- Rear half of a humanoid robot's head; encloses a camera, lights and their cables. It carries no load but its own weight and knocks.
- Heights are from the floor; y runs to the rear from the waist axis.
- Front half: meets it in the plane y 5, flush; takes screws from behind at (x, z) ±73, 1583 and ±35, 1765.
- Frame tab inside: rear face at y 42, M3 threads at x ±15, z 1625.
- Ear discs, 94 mm across, are bonded on at x ±96, centred on y 5, z 1649; half of each lies on this part.
- The head nods about a cross axis at y 5, z 1540: 35° back, 16° forward. It also turns 90° to each side about the upright line x 0, y 5, on which the collar's rim is centred. The neck's fixed collar is 50 mm in radius at its rim, z 1546, and up to 61 mm at z 1506.
- Size limit: crown at z 1800; no wider than 200 mm over the ears.
- 40 a year, painted white.

With almost no load, the skull can be a thin shell: 2.4 mm of printed resin, painted. At 40 a year a print is the sensible way to a domed shape.

The nod shapes the underside. The collar's rim lies about 50 mm from the nod axis, so a ball-shaped opening of 55 mm radius about that axis leaves 4 to 5 mm at the rim in every position. This half ends at about z 1546, so the cone that the program cuts below the ball, because the collar widens too, shapes only the front half. With the head fully back, the skull's rear edge comes down to about z 1533, where the collar is up to 52 mm in radius, and clears it by about 3 mm.

Two posts reach the frame's tab and carry the skull; four more meet the front half. All are 9 mm thick, with 6.2 mm wells from the rear and 3 mm floors. So every screw is short, and a fitter reaches all of them from behind. The skull goes on first, and the front half is then pulled against it.

At each side a conical boss grows out of the curved wall and ends in a flat of 98 mm at x ±96, so the ear discs have a true face to bond to. There the skull is no thin shell: the bosses are solid, about 5 mm thick at the joint and 22 mm at their rear edge.

The part in build123d (millimetres):

```python
"""Skull."""

import math
from bisect import bisect
from functools import cache
from itertools import accumulate
from types import SimpleNamespace as Sizes
from build123d import *

HEIGHT = 1800
NECK_Y, NECK_Z = 5, 1540  # the head nods about this line
CLEAR = {2: 2.4, 2.5: 2.9, 3: 3.4, 4: 4.5, 5: 5.5, 6: 6.6, 8: 9}  # clearance holes
DOWN = (Align.CENTER, Align.CENTER, Align.MAX)


def polar(radius, count, start=0):
    """Points evenly spaced on a circle."""
    return [(radius * math.cos(math.radians(start + 360 * k / count)), radius * math.sin(math.radians(start + 360 * k / count))) for k in range(count)]


def facing(at, way, x_dir=None):
    """A place at a point, whose z points that way."""
    return Plane(at, x_dir=x_dir or ((0, 1, 0) if abs(way[0]) > 0.9 else (1, 0, 0)), z_dir=way).location


UPRIGHT = Plane((0, 0, 0), x_dir=(0, 0, 1), z_dir=(0, 1, 0))  # rows then read (z, x0, x1, y0, y1, n, mid)
FAR = 900  # beyond any piece
POST, POST_BORE, POST_FLOOR = 9, 6.2, 3  # screw posts of the covers


def section(x, y0, y1, z0, z1, n, mid, side):
    """The outline across X at x. n: 2 an ellipse, 3 full, 6 nearly square; (above, below)."""
    y, half, edges = (y0 + y1) / 2, (y1 - y0) / 2, []
    for high, power in zip((z1 - mid, z0 - mid), n):
        turns = [k * math.pi / 400 for k in range(401)]
        rise = [abs(math.sin(t)) ** (2 / power) if 0 < k < 400 else 0 for k, t in enumerate(turns)]
        fine = [Vector(x, y + half * math.copysign(abs(math.cos(t)) ** (2 / power), math.cos(t)), mid + high * r) for t, r in zip(turns, rise)]
        run = [0, *accumulate((b - a).length for a, b in zip(fine, fine[1:]))]
        spots = [(bisect(run, s := run[-1] * k / 12) - 1, s) for k in range(1, 12)]
        points = [fine[0], *(fine[i] + (fine[i + 1] - fine[i]) * ((s - run[i]) / (run[i + 1] - run[i])) for i, s in spots), fine[-1]]
        ways = [Vector(0, 0, way * high).normalized() * (run[-1] / 12) for way in (1, -1)]
        edges.append(Edge.make_spline(points, ways, parameters=list(range(13)), scale=False))
    return Wire([edges[side < 0], Edge.make_line((x, y0, mid), (x, y1, mid))] if side else edges)


def rounded(s, depth, how):
    """Rows that close the end s over depth: a "dome", or a barrel about "y"."""
    x, y0, y1, z0, z1, n, mid = s
    y, out = (y0 + y1) / 2, []
    for f in (0.12, 0.2, 0.3, 0.4, 0.5, 0.6, 0.7, 0.8, 0.87, 0.93, 0.97, 0.99, 1):
        fy = f if how == "dome" else 1 - 0.25 * (1 - f) ** 3
        out.append((x + depth * (1 - math.sqrt(1 - f * f)), y + (y0 - y) * fy, y + (y1 - y) * fy, mid + (z0 - mid) * f, mid + (z1 - mid) * f, n, mid))
    return out


def even(rows):
    """Rows at even steps, on curves that pass through the given ones and never overshoot them."""
    flat = [(*r[:5], *(r[5] if isinstance(r[5], tuple) else (r[5], r[5])), r[6]) for r in rows]
    steps = [math.hypot(b[0] - a[0], max(abs(v - u) for u, v in zip(a[1:5], b[1:5]))) for a, b in zip(flat, flat[1:])]
    rates = [[(v - u) / h for u, v in zip(a, b)] for a, b, h in zip(flat, flat[1:], steps)]
    slopes = [rates[0], *([2 * p * q / (p + q) if p * q > 0 else 0 for p, q in zip(a, b)] for a, b in zip(rates, rates[1:])), rates[-1]]
    out, count = [], min(max(round(sum(steps) / 15), 14), 40)
    for i in range(count):
        s, k = i * sum(steps) / (count - 1), 0
        while k < len(steps) - 1 and s > steps[k]:
            s, k = s - steps[k], k + 1
        t, h = s / steps[k], steps[k]
        r = [(1 + 2 * t) * (1 - t) ** 2 * a + t * (1 - t) ** 2 * h * p + t * t * (3 - 2 * t) * b + t * t * (t - 1) * h * q for a, b, p, q in zip(flat[k], flat[k + 1], slopes[k], slopes[k + 1])]
        out.append((*r[:5], (r[5], r[6]), r[7]))
    return out


def laid(rows, wall, start=None, end=None):
    """The rows to loft through: drawn in by the wall, and closed or run past at the ends."""
    if wall:
        near = [(rows[max(k - 1, 0)], rows[min(k + 1, len(rows) - 1)]) for k in range(len(rows))]
        rows = [(r[0], *(r[i] + wall * math.hypot(1, (b[i] - a[i]) / (b[0] - a[0])) * (1 if i % 2 else -1) for i in range(1, 5)), *r[5:]) for r, (a, b) in zip(rows, near)]
    for way, how in ((1, start), (-1, end)):
        first, rest = (rows[0], rows[1:]) if way > 0 else (rows[-1], rows[-2::-1])
        first = (first[0] + way * (wall if how else -0.5 * bool(wall)), *first[1:])
        rows = ((rounded(first, way * (how[0] - wall), how[1]) if how and how[0] else [first]) + list(rest))[::way]
    return even(rows)


@cache
def body(rows, wall=0.0, start=None, end=None, side=0, at=UPRIGHT):
    """A smooth solid through the rows, or with a wall the room inside it. start, end: (depth, kind) closes that end. side: only the half above or below mid."""
    return Solid.make_loft([at * section(*r[:6], r[6] - side * bool(wall), side) for r in laid(rows, wall, start, end)])


def block(x0, x1, y0, y1, z0, z1):
    return Solid.make_box(x1 - x0, y1 - y0, z1 - z0, Plane((x0, y0, z0)))


def rods(face, points, diameter=POST, length=FAR):
    """Round posts that stand on a face."""
    return [Solid.make_cylinder(diameter / 2, length, Plane(face * Pos(*p))) for p in points]


def hollow(outer, room, *posts):
    """A shell: the outer body less the room inside, in which posts and lugs are left standing."""
    add(outer)
    add(room.cut(*posts) if posts else room, mode=Mode.SUBTRACT)


def screw_wells(face, points, bore=POST_BORE):
    """In the posts that stand on a face: a well for each screw's head, down to a thin floor."""
    add(rods(face * Pos(Z=POST_FLOOR), points, bore) + rods(face * Pos(Z=-1), points, CLEAR[3], POST_FLOOR + 2), mode=Mode.SUBTRACT)


def from_behind(y):
    """A face that looks to the rear; points on it read (z, x)."""
    return facing((0, y, 0), (0, 1, 0), (0, 0, 1))


def both(*spots):
    """Points (z, x) on both sides of the middle."""
    return [(z, s * x) for z, x in spots for s in (-1, 1)]


NECK_SERVO = Sizes(name="Neck actuator", d=40, length=42, back=polar(8.5, 6), front=polar(8.5, 6), rated=5, peak=11, cheek=3.5, half=12.5, screw=10, foot=3.5, gap=21)
NECK_BRACKET_H = NECK_SERVO.gap + NECK_SERVO.foot
HEAD_WALL, HEAD_SPLIT = 2.4, NECK_Y
HEAD = tuple((z, -half, half, -front, back, n, mid) for z, half, front, back, n, mid in (
    (1499, 13, 80, -58, (2, 2), -68), (1508, 28, 87, -36, (2, 2), -58), (1523, 45, 93, -6, (2, 2), -44), (1545, 63, 99, 32, (2.1, 2.1), -28), (1570, 78, 104, 58, (2.2, 2.2), -16),
    (1600, 88, 108, 78, (2.2, 2.3), -8), (1640, 93, 111, 90, (2.2, 2.4), -5), (1668, 94, 112, 93, (2.2, 2.4), -5), (HEIGHT, 94, 112, 93, (2.2, 2.4), -5)))
CROWN = (120, "dome")
EAR_Z = 1649
EAR_X = 96
EAR_D = 94
HEAD_TIES, HEAD_MOUNTS = both((1583, 73), (1765, 35)), both((1625, 15))
CARRIER = Sizes(t=3.04, bend=3.2, z=NECK_Z + NECK_BRACKET_H, front=-68, back=42, base=(-14, 24), half=24, face=(50, 1700), tab=1637)  # the head's sheet frame


def head_body(wall=0.0):
    return body(HEAD, wall, (0, None), CROWN)


@cache
def head_shell():
    """The whole head, hollow, with ear bosses and screw posts, and open below for the neck as it nods."""
    ears = [Solid.make_cone(EAR_D / 2 + 8, EAR_D / 2 + 2, 24, Plane(facing((s * (EAR_X - 24), HEAD_SPLIT, EAR_Z), (s, 0, 0), (0, 1, 1)))) for s in (-1, 1)]
    posts = rods(from_behind(-FAR / 2), HEAD_TIES) + rods(from_behind(CARRIER.back), HEAD_MOUNTS)
    with BuildPart() as shell:
        hollow(head_body().fuse(*ears), head_body(HEAD_WALL), *posts)
        with Locations(Location((0, NECK_Y, NECK_Z), (0, 0, 45))):
            Sphere(55, mode=Mode.SUBTRACT)
            Cone(84, 54, 60, align=DOWN, mode=Mode.SUBTRACT)
    return shell.part


with BuildPart() as skull:
    add(head_shell())
    add(block(-FAR, FAR, HEAD_SPLIT, FAR, 0, 2 * HEIGHT), mode=Mode.INTERSECT)
    screw_wells(from_behind(HEAD_SPLIT), HEAD_TIES)
    screw_wells(from_behind(CARRIER.back), HEAD_MOUNTS)

result = skull.part
```
